- Carries one end of a 2 mm steel joint pin in the nylon ear of a prosthetic finger, and finishes the joint on the outside, where it is seen.
- Datum: the ear's seat face, 0.4 mm below the finger's side, square to the pin. The seat is 5.8 mm across, and the hole in it is reamed to 3.5 mm, with a 0.3 mm chamfer at its mouth.
- From there the ear is 2.85 mm thick at end joints and 3.45 mm at middle joints. Behind it moves the next segment, which must not be touched.
- The ear is round, with a radius of at least 4.2 mm about the pin. At the fingers' middle joints a second 2 mm pin crosses it, 4 mm from the first.
- One ear of each joint grips the pin's knurl by this part.
- Load: up to 190 N across the pin on one ear, back and forth.
- Skin contact, sweat and dust.
- 3,360 a year, the same part at both kinds of joint.

A bare 2 mm pin in the thinner ear would press on 2 × 2.8 mm of nylon: 190 / 5.6 = 34 MPa. A bush of 3.55 mm outside diameter bears on 2.35 mm of the ear, between the hole's chamfer and its own, and brings that down to 190 / 8.3 = 23 MPa.

The shank is 2.8 mm long, just short of the 2.85 mm ear, so one length suits both joints and never reaches the moving segment. A flange 5.6 mm across and 0.5 mm thick stops it on the seat. It stands 0.1 mm proud of the finger's side, as a bright ring, and about 0.3 mm at its top and bottom, where the side rounds away. Hands touch its outer edge, and a sharp one would catch the skin where it stands proud, so it is rounded by 0.2 mm. The seat leaves at least 1.3 mm of ear round it, except at the fingers' middle joints: there the second pin's hole passes 0.2 mm from the flange, and 1.2 mm of nylon is left between that hole and the shank.

Stainless 303 cuts cleanly, which suits a round piece turned from bar at 3,360 a year, but it is the wrong steel here. Its sulphur makes it resist sweat less well than 304 and give off much more nickel, which can set off an allergy where the ring touches skin. So the cap is made of 316L, which turns more slowly. The end of the shank is chamfered, so it enters the reamed hole straight before it is pressed home. A plain shank no larger than its 3.5 mm hole would give the press nothing to hold by, and cap and pin could work out. So the shank is 3.55 mm, which stretches the hole by 0.05 / 3.5 = 1.4%, and the nylon bears that.

The model, in CadQuery:

```python
"""Pivot cap, turned from stainless 316L."""

import cadquery as cq

LEAD_IN = 0.3  # off the diameter where a piece enters, which makes a chamfer of 0.15
PIN = 2
CAP_D = 5.6
CAP_T = 0.5
CAP_ROUND = 0.2  # on the flange's outer edge, which hands touch
CAP_SHANK, CAP_LENGTHS = 3.55, (2.8, 1.8)  # pressed into a hole reamed to 3.5; the second length is for the little finger's cap, a part of its own


def turned(profile):
    """A solid of revolution about z from (diameter, z) corners."""
    return (
        cq.Workplane("XZ")
        .polyline([(d / 2, z) for d, z in profile])
        .close()
        .revolve(360, (0, 0), (0, 1))
    )


def cap_profile(length):
    """From the end that enters the ear; the flange lies on z = 0."""
    return [(CAP_SHANK - LEAD_IN, -length), (CAP_SHANK, LEAD_IN / 2 - length), (CAP_SHANK, 0), (CAP_D, 0), (CAP_D, CAP_T)]


def make_pivot_cap(length):
    """A flanged bush that spreads the joint pin's load over the ear."""
    return (
        turned([(PIN, -length), *cap_profile(length), (PIN, CAP_T)])
        .faces(">Z")
        .edges(cq.selectors.RadiusNthSelector(-1))
        .fillet(CAP_ROUND)
    )


pivot_cap, little_cap = (make_pivot_cap(length) for length in CAP_LENGTHS)

result = pivot_cap
```
